This is the rear wall of a 445 mm wide steel battery case. It frames a breaker and two power connectors, and takes the force of plugging in: 100 N inwards and 70 N outwards at each connector.

Datum: middle of the case's underside at the panel's outer face (x across, z up, y inwards, mm).

- Tray floor top z 1.2; side walls 442.6 apart inside, tops at z 85.8.
- Tray threads M4: x ±214.5, z 14.5 and 72.5.
- Floor studs M4, standing up: x ±130, y 17.
- Breaker nose 45 x 35, or 36 from some makers, centred at x 0, z 43.5. Its carrier's M4 threads: x ±12.5, z 17 and 70.
- Connectors 15.8 x 36.6, centred at x ±101.5, z 43.5. Their brackets' M4 threads: x -85 and 118, z 30.5 and 56.5.
- The lid's edge is at y 10.7, and its lip reaches in to y 3.7, bearing upwards.

Indoors, IP20. We need 2,000 a year.

Plug force decides this panel. A flat plate held at its corners would bend over more than 400 mm, so I fold a 25 mm flange inwards along the bottom and bolt it to the floor studs. Its slots are open at the front edge, so the panel slides on from behind after it has been wired. The flange is 439 mm wide and passes between the walls with 1.8 mm to spare on each side.

A 10 mm flange along the top lies on the walls, and the lid's lip bears under it.

The sheet is 1.5 mm DC01 steel. In 1.2 mm the bending stress would be 1.56 times as high.

The breaker's window is 46 x 37 mm, which also admits the 36 mm nose. The connectors' windows are 17.5 x 39 mm and leave gaps of about 1 mm, far below what IP20 allows. Screw holes are 4.8 mm for M4.

Turret punching suits plain rectangles and round holes. Two bends and a powder coat finish it.

The model, in CadQuery:

```python
"""Connector panel."""

import cadquery as cq

WIDTH = 445
HEIGHT = 87
T = 1.2
MEDIUM = 1.5
R = 1.2
MID = HEIGHT / 2
WALL_H = HEIGHT - T  # the lid and the panels' top flanges lie on the walls
M4_CLEAR = 4.8
SCREW_X, SCREW_DZ = WIDTH / 2 - 8, 29  # corner screws
TOE_L, TOE_W = 25, 439  # bottom flange of the connector panel; it takes the plugs' push and pull into the floor
TOE_STUD, TOE_SLOT, TOE_PLAY = (130, 17), 20, 1  # its open slots slide over two studs
REAR_RIM = 10
BREAKER_WINDOW = (46, 37)
SADDLE_SCREW_X, SADDLE_SCREW_Z = 12.5, 26.5
SOCKET_X, SOCKET_WINDOW = 101.5, (17.5, 39)
BRACKET_SCREW_X, BRACKET_SCREW_Z = 16.5, 13
SIDES = (-1, 1)
CORNER_SCREWS = [(i * SCREW_X, MID + k * SCREW_DZ) for i in SIDES for k in SIDES]
SADDLE_SCREWS = [(i * SADDLE_SCREW_X, k * SADDLE_SCREW_Z) for i in SIDES for k in SIDES]
PANEL_SCREWS = [(x, MID + z) for x, z in SADDLE_SCREWS] + [(i * SOCKET_X + BRACKET_SCREW_X, MID + k * BRACKET_SCREW_Z) for i in SIDES for k in SIDES]
TOE_STUDS = [(i * TOE_STUD[0], TOE_STUD[1]) for i in SIDES]
TOE_SLOT_Y = TOE_STUD[1] - TOE_PLAY + (TOE_SLOT - M4_CLEAR) / 2

top = WALL_H + MEDIUM
bend = R + MEDIUM  # outer radius
panel = (
    cq.Workplane("YZ")
    .moveTo(TOE_L, T)
    .lineTo(bend, T)
    .tangentArcPoint((0, T + bend), relative=False)
    .lineTo(0, top - bend)
    .tangentArcPoint((bend, top), relative=False)
    .lineTo(REAR_RIM, top)
    .lineTo(REAR_RIM, top - MEDIUM)
    .lineTo(bend, top - MEDIUM)
    .tangentArcPoint((MEDIUM, top - bend), relative=False)
    .lineTo(MEDIUM, T + bend)
    .tangentArcPoint((bend, T + MEDIUM), relative=False)
    .lineTo(TOE_L, T + MEDIUM)
    .close()
    .extrude(WIDTH / 2, both=True)
)

# the bottom flange goes in between the walls
toe_ends = (
    cq.Workplane("XY", origin=(0, 0, T))
    .pushPoints([(i * (WIDTH + TOE_W) / 4, bend + TOE_L / 2) for i in SIDES])
    .rect((WIDTH - TOE_W) / 2, TOE_L)
    .extrude(MEDIUM)
)
toe_slots = (
    cq.Workplane("XY", origin=(0, 0, T))
    .pushPoints([(x, TOE_SLOT_Y) for x, _ in TOE_STUDS])
    .slot2D(TOE_SLOT, M4_CLEAR, 90)
    .extrude(MEDIUM)
)
panel = panel.cut(toe_ends).cut(toe_slots)

openings = (
    cq.Workplane("XZ")
    .pushPoints([(0, MID)])
    .rect(*BREAKER_WINDOW)
    .pushPoints([(-SOCKET_X, MID), (SOCKET_X, MID)])
    .rect(*SOCKET_WINDOW)
    .pushPoints(CORNER_SCREWS + PANEL_SCREWS)
    .circle(M4_CLEAR / 2)
    .extrude(-MEDIUM)
)
result = panel.cut(openings)
```
